Please design the front leg of a tripod table lamp, the one that also carries the cord. Heights are from the table, radii from the lamp's axis.

At the top it bears on a steel hub, 48 mm across, from 407 to 484 mm. Two flat rings round the hub, 100 mm across and 4 mm thick, centred at 435.5 and 455.5 mm, must enter it. A level M6 bolt at 445.5 mm clamps it, with an 18 mm washer whose inner face is at radius 99.9. A second at 82 mm has its washer at 167.3 and pulls the leg onto a steel lug at radius 131.2, whose face leans 10.5 degrees. Each 20 mm bolt head presses on its washer through a stack of disc springs, 18 mm across and 4.1 mm high as fitted, and should sit partly sunk.

The foot stands on a 1 mm pad, 11 × 26 mm, centred at radius 183. A 6.4 mm cord comes from under the hub to a hole at radius 104, height 88, and should be held out of sight. Bolts pull up to 740 N; the foot carries 52 N. Heated rooms, furniture look, 10,000 a year.

The look asks for wood, so this is stained maple, CNC routed in one piece from 32 mm board. The grain follows the shank, which leans 10.5 degrees to match the lug.

The 77 mm head reaches in to the hub and has a 24 mm radius cove to seat on it. Two slots, 5 mm wide with round ends, leave each ring 0.5 mm above and below. The inside of the knee has a 3 mm radius, because a cutter has to pass.

Both bolt holes are 7 mm and level, although the outer edge slopes. Each ends in a flat 21 mm seat, 8.7 mm deep on its axis, which leaves 5.5 mm of wood either side. The washer presses with 740 / 216 = 3.4 MPa, below the 5 MPa or so I allow across the grain.

The cord goes in a groove down the inner edge, between heights 120 and 355 mm. It is 6 mm wide, 0.4 less than the cord, so it grips, and 7 mm deep, so the cord lies below the surface. The shank is 44 mm wide, which leaves 37 mm behind the groove.

The part in OpenSCAD (millimetres):

```openscad
// Cord leg. The cord is pressed into a groove down its inner edge.

$fn = 96;

SPLAY = 10.5;
LEG_T = 32;
LEG_W = 44;
LEG_TOP = 484;
HEAD_H = 77;
HEAD_R = 21.5;
FOOT_R = 191;
SOLE = 15;
HEEL_Z = 44;
CORNER_R = 2;
EDGE_R = 1.5;
KNEE_R = 3;  // the cutter leaves the inside of the knee round
SLOT_W = 5;  // leaves each ring 0.5 either way, for welding and coats
GROOVE_W = 6;  // 0.4 narrower than the cord, to grip it
GROOVE_DEPTH = 7;
GROOVE_ZS = [120, 355];  // in one leg
PAD_T = 1;
HUB_D = 48;
RING_D = 100;
RING_PITCH = 20;
DISC_Z = 88;
LUG_H = 12;
CAP_SINK = 3;
LONG_BOLT = 100;
WASHER_T = 1.6;
SPRING_H = 4.1;
BOLT_HOLE = 7;
SEAT_D = 21;
HUB_Z = LEG_TOP - HEAD_H;
UPPER_BOLT_Z = HUB_Z + HEAD_H / 2;
LOWER_BOLT_Z = DISC_Z - LUG_H / 2;
BOLT_ZS = [UPPER_BOLT_Z, LOWER_BOLT_Z];
SEAT_DEPTH = CAP_SINK + SPRING_H + WASHER_T;
RING_ZS = [for (side = [-1, 1]) UPPER_BOLT_Z + side * RING_PITCH / 2];

ARC_STEPS = 12;  // facets in each rounded corner and edge
eps = 0.01;

// a leg's (radius, height) plane, turned so that the shank follows the grain
module board() {
    rotate(-SPLAY) children();
}

// Radius of a leg's outer edge at height z.
function outer_r(z) = FOOT_R - (z - PAD_T) * tan(SPLAY);

// Radius of a leg's inner edge at height z.
function inner_r(z) = outer_r(z) - LEG_W / cos(SPLAY);

// [radius, height, corner radius], counterclockwise
LEG_OUTLINE = [
    [FOOT_R, PAD_T, CORNER_R],
    [outer_r(LEG_TOP), LEG_TOP, CORNER_R],
    [HEAD_R, LEG_TOP, CORNER_R],
    [HEAD_R, HUB_Z, CORNER_R],
    [inner_r(HUB_Z), HUB_Z, KNEE_R],
    [inner_r(HEEL_Z), HEEL_Z, CORNER_R],
    [FOOT_R - SOLE, PAD_T, CORNER_R]
];

function xy(p) = [p[0], p[1]];
function unit(v) = v / norm(v);
function left_of(heading) = [-sin(heading), cos(heading)];

// Points of the corner between p and n, rounded and then moved inwards by inset.
function corner_arc(p, c, n, inset) =
    let (
        a = unit(xy(c) - xy(p)),
        b = unit(xy(n) - xy(c)),
        heading = atan2(a[1], a[0]),
        turn = atan2(cross(a, b), a * b),
        r = sign(turn) * c[2],  // negative in an inside corner
        centre = xy(c) + r * (left_of(heading) + left_of(heading + turn)) / (1 + a * b)
    )
    [for (i = [0:ARC_STEPS]) centre - (r - inset) * left_of(heading + turn * i / ARC_STEPS)];

function rounded_outline(inset) =
    let (count = len(LEG_OUTLINE))
    [for (i = [0:count - 1])
        each corner_arc(LEG_OUTLINE[(i + count - 1) % count], LEG_OUTLINE[i],
                        LEG_OUTLINE[(i + 1) % count], inset)];

// The leg's outline through its thickness, with all edges of both faces rounded
module blank() {
    // [inset, z] of each layer, from the lower face to the upper
    layers = [for (side = [-1, 1], i = [0:ARC_STEPS])
        let (a = 90 * i / ARC_STEPS - (side < 0 ? 90 : 0))
        [EDGE_R * (1 - cos(a)), side * (LEG_T / 2 - EDGE_R) + EDGE_R * sin(a)]];
    n = len(LEG_OUTLINE) * (ARC_STEPS + 1);
    last = len(layers) - 1;

    points = [for (layer = layers, p = rounded_outline(layer[0])) [p[0], p[1], layer[1]]];
    lower = [for (i = [0:n - 1]) i];
    upper = [for (i = [n - 1:-1:0]) last * n + i];
    sides = [for (j = [0:last - 1], i = [0:n - 1])
        let (
            k = (i + 1) % n,
            p = j * n + i,
            q = (j + 1) * n + i,
            r = (j + 1) * n + k,
            s = j * n + k
        )
        each [[p, q, r], [p, r, s]]];

    polyhedron(points = points, faces = concat([lower], sides, [upper]), convexity = 4);
}

module leg() {
    difference() {
        blank();

        // slots for the rings
        for (z = RING_ZS)
            hull()
                for (side = [-1, 1])
                    translate([side * RING_D / 2, z, 0])
                        cylinder(d = SLOT_W, h = 2 * LEG_T, center = true);

        // cove that seats on the hub
        translate([0, UPPER_BOLT_Z, 0])
            rotate([90, 0, 0])
                cylinder(d = HUB_D, h = 2 * HEAD_H, center = true);

        // The bolts lie level, to pass between the rings; so do the caps, in seats sunk into the edge
        for (z = BOLT_ZS)
            translate([outer_r(z) - SEAT_DEPTH, z, 0])
                rotate([0, 90, 0]) {
                    cylinder(d = SEAT_D, h = 2 * SEAT_DEPTH);
                    translate([0, 0, -LONG_BOLT])
                        cylinder(d = BOLT_HOLE, h = LONG_BOLT + eps);
                }
    }
}

// Runs along the inner edge and is cut square to it
module groove() {
    hull()
        for (z = GROOVE_ZS)
            translate([inner_r(z), z, 0])
                rotate([0, 90, SPLAY])
                    cylinder(d = GROOVE_W, h = 2 * GROOVE_DEPTH, center = true);
}

board()
    difference() {
        leg();
        groove();
    }
```
